- Job: the eye at either end of a tilt cylinder; one is welded to the barrel's cap, one to the 32 mm rod.
- Datum: the pin's axis. The weld face is 43 mm from it.
- Holds a spherical bearing for a 35 mm pin: 55 mm outside, outer ring 20 mm wide, inner ring 35 mm wide.
- Works in a fork with a 36 mm gap and tilts a little in it.
- The bearing is greased through an M6 nipple, which a grease gun must reach past the cylinder.
- Load at relief pressure: 89 kN pushing, 70 kN pulling.
- Annual quantity: 120.

Pulling is the hard case, since the ring round the bearing then carries everything. With R40 outside and a 55 mm seat there are 12.5 mm of steel on each side. In 25 mm plate that gives 70,000 / (2 × 12.5 × 25) = 112 MPa. The same 25 mm covers the bearing's 20 mm outer ring and leaves 5.5 mm on each side in the fork for tilting.

The eye is laser cut from S355 and tapers to a foot 40 mm wide. On the round 32 mm rod the foot covers about 710 mm², so pushing loads it there with 89,000 / 710 = 125 MPa.

Welding comes first. The seat is then bored to 54.96 mm, a light press for the bearing, with 1 mm lead-ins. The nipple's hole enters 30° off the crosswise line, on the side away from the foot, where the gun has room.

The model, in CadQuery:

```python
"""Tilt eye."""

import math
import cadquery as cq

LEAD = 1  # lead-in chamfer of bores, pins and tubes
SEAT_PRESS = 0.04  # off the bored seat of a spherical bearing
NIPPLE_M = 6  # DIN 71412 grease nipple

# A weld-on cylinder eye and its ISO 12240-1 spherical plain bearing.
seat = 55
r = 40
foot = 43
foot_w = 40
thick = 25
bore = round(seat - SEAT_PRESS, 2)

EYE_NIPPLE = -30  # to one side, where a grease gun reaches it


def polar(length, angle):
    return length * math.cos(math.radians(angle)), length * math.sin(math.radians(angle))


# The foot's sides run tangent to the round of the eye.
tangent = math.degrees(math.atan2(foot, foot_w / 2) - math.acos(r / math.hypot(foot_w / 2, foot)))

eye = (
    cq.Workplane("XY")
    .moveTo(*polar(r, tangent))
    .lineTo(foot_w / 2, foot)
    .lineTo(-foot_w / 2, foot)
    .lineTo(*polar(r, 180 - tangent))
    .threePointArc((0, -r), polar(r, tangent))
    .close()
    .extrude(thick)
)

# Through bore with a lead-in at both ends
eye = eye.cut(cq.Workplane("XY").circle(bore / 2).extrude(thick))
eye = eye.edges("%CIRCLE").edges(cq.selectors.RadiusNthSelector(0)).chamfer(LEAD)

# Tapped through one wall of the eye
nipple_plane = cq.Plane(
    origin=(*polar(r + 1, EYE_NIPPLE), thick / 2),
    xDir=(0, 0, 1),
    normal=(*polar(-1, EYE_NIPPLE), 0),
)
nipple_depth = (2 * r - seat) / 2 + 2
nipple_hole = cq.Workplane(nipple_plane).circle(NIPPLE_M / 2).extrude(nipple_depth + 1)

result = eye.cut(nipple_hole)
```
